Gear on the outermost of three nested shafts in a robot's forearm.
- Datum: the forearm's end face; plus points toward the motors.
- Shaft: a 45 mm tube with an involute spline, 88 teeth of module 0.5, from 7 mm on. At the datum a bearing's inner ring, 49 mm outside, stops the wheel. A circlip holds it from 19 mm on.
- Pinion: 20 teeth, module 1.5, 20°, from 1 to 20 mm, axis 52.5 mm away. It is pushed in lengthwise, out of sight, after the wheel is fitted.
- Two other shafts of 26 mm diameter pass the wheel, also 52.5 mm from its axis.
- Peak torque 120 N m at up to 60 rpm. Lost motion matters: 0.08 mm backlash at the teeth.
- In grease; 300 needed a year.

The passing shafts leave a radius of 52.5 − 13 = 39.5 mm. The 50 teeth that the centre distance asks for reach 39 mm, which just fits.

With the diameter fixed, strength has to come from width and steel. The peak force is 120 / 0.0375 = 3.2 kN. On 18 mm of width that bends the tooth roots with about 290 MPa, so the wheel is 16MnCr5, hobbed and case-hardened.

A boss of 48 mm diameter and 1 mm height meets the bearing. It touches only the inner ring, and keeps the teeth 1 mm off the forearm. The total of 19 mm fills the space up to the circlip.

The bore is broached for the spline along its whole length. Twelve millimetres engage, at 120,000 / 22 / (88 × 12 × 0.75) = 7 MPa. The teeth are then hobbed on that spline, so that both share one axis. Chamfers of 1.2 mm at the tips guide the pinion in.

The part in build123d (millimetres):

```python
"""Roll wheel. z = 0 is the face at the circlip, and z points away from the motors: the boss ends at z = 19, on the brief's datum."""

import math
from dataclasses import dataclass
from build123d import *

def polar(radius, angle, centre=(0, 0)):
    return centre[0] + radius * math.cos(math.radians(angle)), centre[1] + radius * math.sin(math.radians(angle))


def oblong(x0, x1, y0, y1, radius=0):
    return [(x1, y0, radius), (x1, y1, radius), (x0, y1, radius), (x0, y0, radius)]


@dataclass
class Round:
    """A turned piece. outside, inside: z, diameter, z, diameter ... z; grooves: (z, width, diameter); edge: chamfer; lead: a longer one at the far end;
    tips: a longer one at both ends of the largest diameter, where teeth slide into mesh."""
    outside: tuple
    inside: tuple = ()
    edge: float = 0.5
    grooves: tuple = ()
    teeth: "Bevel" = None
    lead: float = 0
    tips: float = 0

    def section(self):
        """Corners (radius, z) of the half section; a bevel gear's blank has its tip cone at the low end."""
        def corners(row):
            return [(row[k] / 2, row[k + side]) for k in range(1, len(row), 2) for side in (-1, 1)]

        points = corners(self.outside) + corners(self.inside or (self.outside[0], 0, self.outside[-1]))[::-1]
        section = []
        for k, (r, z) in enumerate(points):
            back, on = (Vector(*points[(k + side) % len(points)]) - Vector(r, z) for side in (-1, 1))
            if self.teeth and k in (0, len(points) - 1):
                section.append((r, self.teeth.tip_level(r)))
            elif r > 0 and on.cross(back).Z > 0:
                edge = self.tips if self.tips and 2 * r == max(self.outside[1::2]) else self.edge
                size = self.lead if self.lead and k == len(self.outside) - 2 else min(edge, 0.4 * back.length, 0.4 * on.length)
                section += [(r + way.X * size / way.length, z + way.Y * size / way.length) for way in (back, on)]
            else:
                section.append((r, z))
        return section


def involute(angle):
    return math.tan(angle) - angle


@dataclass
class Spline:
    """An involute spline, centred on its flanks."""
    module: float
    count: int

    def diameter(self, modules):
        """So many modules above the pitch circle."""
        return self.module * (self.count + 2 * modules)


XY = Plane.XY
SPLINES = {shaft: Spline(0.5, 2 * shaft - 2) for shaft in (12, 25, 45)}
SPLINE_PRESSURE = math.radians(25)
PRESSURE = math.radians(20)
MODULE, MOTOR_BACKLASH, WRIST_BACKLASH = 1.5, 0.15, 0.08
WRIST_TEETH = (20, 50)
WHEEL_WIDTH = 18
WRIST_SHAFTS = {"Roll": (45, 171), "Bend": (25, 147), "Twist": (12, 123)}  # the wheel's seat, and where its face lies along the forearm, from the elbow's axis
WRIST_WHEELS = {name: Round((0, MODULE * (WRIST_TEETH[1] + 2), WHEEL_WIDTH, seat + 3, WHEEL_WIDTH + 1), (0, SPLINES[seat].diameter(-0.5), WHEEL_WIDTH + 1), tips=1.2) for name, (seat, z) in WRIST_SHAFTS.items()}


def outline(corners, grow=0.0):
    """A face on XY through corners (x, y) or (x, y, radius), grown all round."""
    points = [Vector(*c[:2]) for c in corners]
    if sum(a.cross(b).Z for a, b in zip(points, points[1:] + points[:1])) < 0:
        return outline(corners[::-1], grow)
    ends = []
    for k, point in enumerate(points):
        into, away = (point - points[k - 1]).normalized(), (points[(k + 1) % len(points)] - point).normalized()
        turn = math.atan2(into.cross(away).Z, into.dot(away))
        outward = (into + away).normalized().cross(Vector(0, 0, 1))
        point += outward * (grow / math.cos(turn / 2))
        radius = max(corners[k][2] + math.copysign(1, turn) * grow, 2) if corners[k][2:] and corners[k][2] else 0
        run, sag = radius * abs(math.tan(turn / 2)), math.copysign(radius * (1 / math.cos(turn / 2) - 1), turn)
        ends.append((point - into * run, point - outward * sag, point + away * run))
    with BuildSketch() as sketch:
        with BuildLine():
            for k, (start, middle, end) in enumerate(ends):
                Line(ends[k - 1][2], start)
                if (end - start).length > 1e-6:
                    ThreePointArc(start, middle, end)
        make_face()
    return sketch.face()


def disc(radius, centre=(0, 0)):
    with BuildSketch() as sketch:
        with Locations(centre):
            Circle(radius)
    return sketch.face()


def prism(sketch, plane, start, end, taper=0, mode=Mode.ADD):
    """Extrudes a sketch from one level of a plane to another."""
    face = plane.offset(start) * sketch
    return extrude(face if end > start else -face, abs(end - start), taper=taper, mode=mode)


def spin(corners, place=Location(), mode=Mode.ADD):
    """Revolves a half section (radius, z) about the z axis of a place."""
    return revolve(place * (Plane.XZ * outline(corners)), Axis(place), mode=mode)


def involute_outline(count, module, pressure, thickness, root, tip):
    """Teeth of that thickness on the pitch circle, between two radii; one stands on +x."""
    pitch = module * count / 2
    base = pitch * math.cos(pressure)
    low = max(base, root)

    def half(radius):
        return math.degrees(thickness / 2 / pitch + involute(pressure) - involute(math.acos(min(1, base / radius))))

    edges = []
    for at in (360 * k / count for k in range(count)):
        for side in (-1, 1):
            edges.append(Edge.make_three_point_arc(*(polar(r, at + side * half(r)) for r in (low, 0.6 * low + 0.4 * tip, tip))))
            if low > root:
                edges.append(Edge.make_line(*(polar(r, at + side * half(low)) for r in (root, low))))
        edges.append(Edge.make_line(polar(tip, at - half(tip)), polar(tip, at + half(tip))))
        edges.append(Edge.make_line(polar(root, at + half(low)), polar(root, at + 360 / count - half(low))))
    return Face(Wire(edges))


def backlash(count):
    return WRIST_BACKLASH if count in WRIST_TEETH else MOTOR_BACKLASH


def spur_teeth(count, start, end):
    pitch = MODULE * count / 2
    teeth = involute_outline(count, MODULE, PRESSURE, (math.pi * MODULE - backlash(count)) / 2, pitch - 1.25 * MODULE, pitch + MODULE + 0.1)
    prism(disc(pitch + 2 * MODULE).cut(teeth).face(), XY, start, end, mode=Mode.SUBTRACT)


def spline_outline(shaft, play=0):
    """The teeth of a shaft with that play; without, those of the broach for its hub."""
    spline = SPLINES[shaft]
    return involute_outline(spline.count, spline.module, SPLINE_PRESSURE, math.pi * spline.module / 2 - play, spline.diameter(-1.25 if play else -0.6) / 2, spline.diameter(1.15) / 2)


def turned(shape):
    with BuildPart() as piece:
        spin(shape.section())
        for z, width, diameter in shape.grooves:
            spin(oblong(diameter / 2, diameter / 2 + 2, z, z + width), mode=Mode.SUBTRACT)
    return piece.part


def socket_span(shape, axis):
    """From and to of the bore that is broached for a shaft's spline."""
    k = shape.inside.index(SPLINES[WRIST_SHAFTS[axis][0]].diameter(-0.5))
    return shape.inside[k - 1], shape.inside[k + 1]


def socketed(part, shape, axis):
    with BuildPart() as piece:
        add(part)
        prism(spline_outline(WRIST_SHAFTS[axis][0]), XY, *socket_span(shape, axis), mode=Mode.SUBTRACT)
    return piece.part


def tooth_span(shape):
    """From and to of a gear blank's largest diameter."""
    k = 2 * shape.outside[1::2].index(max(shape.outside[1::2]))
    return shape.outside[k], shape.outside[k + 2]


axis = "Roll"

shape = WRIST_WHEELS[axis]
with BuildPart() as wheel:
    add(socketed(turned(shape), shape, axis))
    spur_teeth(WRIST_TEETH[1], *tooth_span(shape))

result = wheel.part
```
